Design the cover for a dry wiring room on top of a pool robot, 5 m under water; 200 a year. Datum is the joint face, at the middle of the room's front wall.

The room is 92 mm wide and 102 long, with 12 mm corners. M5 threads lie 51 mm left and right, 4.5 mm before and 107 mm behind the datum. An O-ring of 2.5 mm cord must seal inside them. Plugs and leads need 15 mm of height over the front 60 mm, and a 5.5 mm lead crosses a partition from 60 to 64 mm.

The cable's M25 x 1.5 gland seats 92.7 mm back and 14.2 mm up, leaning back 20 degrees. The cable may be pulled with 450 N. The robot's hood stands on two M6 studs, 20 mm left and right, 7 mm back, with seats 33.4 mm up.

One piece has to seal, hold a leaning gland and carry two studs, and any leak reaches 230 V. I mill it from 6061 plate and anodise it: solid metal has no pores, and 200 a year don't pay for a casting pattern that would still need all these faces machined.

The joint face comes first. The lid seats metal to metal, and the O-ring lies in a groove 3.2 mm wide and 2 deep, 3.3 mm outside the room's edge. At 5 m the water presses on all that lies inside the O-ring, with 0.05 MPa x 98.6 x 108.6 mm = 535 N, which closes the joint further. A cable pull of 450 N falls mostly on the two rear screws, with less than 200 N on each.

The rim is 6 mm thick. Above it a dome gives 17 mm of height over the plugs under a 4 mm roof, and a channel 8 mm wide leads the cable over the partition. The gland's seat is cut at 20 degrees. The stud threads end blind in bosses above the roof, so water can't follow them in.

Anodising insulates the lid from the housing, and without an earth a chafed 230 V core would make it live in the water. So the joint face has a blind M4 thread, 8 mm deep, 15 mm left of the datum and 70 mm behind it, where 11 mm of metal stays above the hole. The thread and a 10 mm circle of the face round it are masked from the anodising; they lie inside the O-ring and stay dry. A button-head screw M4 x 8 with a toothed washer holds the lug of a 1.5 mm2 earth lead there; its low head clears the mains cores that loop below. The lead runs to the room's earth screw, and is long enough to stand the lid beside the room. I ask the room's designer to make that screw M4 x 8 instead of M4 x 6, so that it holds this second lug with 5.5 mm in the thread.

The part in FreeCAD (millimetres):

```python
"""Junction lid. It seats metal to metal on an O-ring, inside its screws, and carries the cable's gland and the hood.

x runs to the left, y to the rear, z up. The brief's datum lies at (0, 107, 174).
"""

import math
import FreeCAD as App
import Part
from FreeCAD import Vector

Z = Vector(0, 0, 1)
SIDES = (1, -1)  # left, right
RING_DEPTH = 2
HOOD_WALL = 3.2
HOOD_CREASE = 148
HOOD_CROWN = 5.8
HOOD_TOP = 205
NOSE_Y = -160
NOSE_R = 75
REAR_STUD_X = 20
REAR_STUD_Y = 114
CLAMP_Y = 263
CLAMP_Z = 362
GUIDE_TILT = 20
GLAND_SEAT = -185
GLAND_D = 25
GEAR_REAR = 221
BOX_HALF = 55
BOX_WALL = 9
BOX_FRONT = 107
BOX_REAR = 209
BOX_R = 12
BOX_TOP = 174
PARTITION = (167, 171)
LID_HALF, LID_FRONT, LID_T, LID_SCREW_X, LID_SCREWS_Y, DOME_TOP, DOME_WALL = 57, 97, 6, 51, (102.5, 214), 195, 4
LID_LAND, LID_GROOVE_W = 3.3, 3.2  # from the room's edge to the groove for the O-ring
COARSE = {3: 0.5, 4: 0.7, 5: 0.8, 6: 1, 8: 1.25, 10: 1.5}
GUIDE = App.Placement(Vector(0, CLAMP_Y, CLAMP_Z), App.Rotation(Vector(1, 0, 0), -GUIDE_TILT))
GUIDE_UP = GUIDE.Rotation.multVec(Z)


def both(half):
    """A profile and its mirror image about u = 0."""
    return half + [(-u, *rest) for u, *rest in half[::-1] if u]


def bores(points, along, d, depth, thread=0, pitch=None):
    """Holes of diameter d from these points; with thread they are tapped that deep."""
    pitch = (pitch or COARSE[d]) if thread else 0
    cuts = [(d - pitch, depth)] if thread < depth else []
    if thread:
        cuts.append((d, thread))
    return [Part.makeCylinder(size / 2, length, p, along) for p in points for size, length in cuts]


def outline(corners):
    """A face on the lid's joint from a profile, with its corners rounded."""
    spans = []
    for before, (u, v, *size), after in zip(corners[-1:] + corners, corners, corners[1:] + corners[:1]):
        here, radius = Vector(u, v, BOX_TOP), size[0] if size else 0
        back, ahead = ((Vector(p[0], p[1], BOX_TOP) - here).normalize() for p in (before, after))
        half = back.getAngle(ahead) / 2
        leg = radius / math.tan(half)
        middle = here + (back + ahead).normalize() * (radius / math.sin(half) - radius)
        spans.append((here + back * leg, middle, here + ahead * leg))
    edges = []
    for (start, middle, end), (onward, _, _) in zip(spans, spans[1:] + spans[:1]):
        if (end - start).Length > 1e-6:
            edges.append(Part.Arc(start, middle, end).toShape())
        if (onward - end).Length > 1e-6:
            edges.append(Part.LineSegment(end, onward).toShape())
    return Part.Face(Part.Wire(edges))


def rectangle(u0, v0, u1, v1, radius=0):
    return [(u0, v0, radius), (u1, v0, radius), (u1, v1, radius), (u0, v1, radius)]


CROWN_R = (HOOD_CREASE**2 + HOOD_CROWN**2) / (2 * HOOD_CROWN)


def hood_height(x, y):
    rise = HOOD_CROWN - CROWN_R + math.sqrt(CROWN_R**2 - x**2)
    return HOOD_TOP - NOSE_R + math.sqrt((NOSE_R + rise) ** 2 - min(y - NOSE_Y, 0) ** 2)


SHORT_STUD_Z = hood_height(REAR_STUD_X + 9, REAR_STUD_Y) - HOOD_WALL
LID_BOLTS = [(s * LID_SCREW_X, y) for s in SIDES for y in LID_SCREWS_Y]


def box_outline(grow=0):
    """The junction room's edge, or a line that far outside it."""
    half = BOX_HALF - BOX_WALL + grow
    return rectangle(-half, BOX_FRONT - grow, half, BOX_REAR + grow, BOX_R + grow)


LID = rectangle(-LID_HALF, LID_FRONT, LID_HALF, GEAR_REAR - 1, 6)
DOME_HALF, GLAND_PAD_HALF, STUD_BOSS_R = 48, 20, 9
DOME = both([(DOME_HALF, BOX_FRONT - DOME_WALL, 12), (DOME_HALF, PARTITION[1], 12), (GLAND_PAD_HALF, PARTITION[1], 9), (GLAND_PAD_HALF, GEAR_REAR - 1)])
LID_ROOM = rectangle(DOME_WALL - DOME_HALF, BOX_FRONT, DOME_HALF - DOME_WALL, PARTITION[0], 8)  # over the board's plugs
LID_CHANNEL, LID_CHANNEL_H = rectangle(-4, PARTITION[0] - 8, 4, 192, 3.5), 9  # takes the sheathed 24 V cores over the partition
GLAND_PLACE = GUIDE * App.Placement(Vector(0, 0, GLAND_SEAT), App.Rotation())
LID_HOLES = bores([Vector(x, y, BOX_TOP) for x, y in LID_BOLTS], Z, 5.5, LID_T)
STUD_THREADS = bores([Vector(s * REAR_STUD_X, REAR_STUD_Y, SHORT_STUD_Z) for s in SIDES], -Z, 6, 12.5, 10.5)
GLAND_HOLE = bores([GLAND_PLACE.Base], -GUIDE_UP, GLAND_D, 20, 20, 1.5)
EARTH_THREAD = bores([Vector(15, 177, BOX_TOP)], Z, 4, 10, 8)  # masked from the anodising, for the lead to the room's earth screw


def lid_groove():
    outer = outline(box_outline(LID_LAND + LID_GROOVE_W)).extrude(Z * RING_DEPTH)
    return outer.cut(outline(box_outline(LID_LAND)).extrude(Z * RING_DEPTH))


lid = outline(LID).extrude(Z * LID_T)
lid = lid.fuse(outline(DOME).extrude(Z * (DOME_TOP - BOX_TOP))).removeSplitter()

# the gland's sloping seat
above_seat = Part.makeBox(200, 300, 100, Vector(-100, -150, 0))
lid = lid.cut(above_seat.transformed(GLAND_PLACE.toMatrix()))

bosses = [
    Part.makeCylinder(STUD_BOSS_R, SHORT_STUD_Z - DOME_TOP, Vector(s * REAR_STUD_X, REAR_STUD_Y, DOME_TOP))
    for s in SIDES
]
lid = lid.multiFuse(bosses).removeSplitter()

lid = lid.cut(outline(LID_ROOM).extrude(Z * (DOME_TOP - DOME_WALL - BOX_TOP)))
lid = lid.cut(outline(LID_CHANNEL).extrude(Z * LID_CHANNEL_H))
lid = lid.cut(lid_groove())
for hole in LID_HOLES + STUD_THREADS + GLAND_HOLE + EARTH_THREAD:
    lid = lid.cut(hole)

result = lid.removeSplitter()
Part.show(result)
```
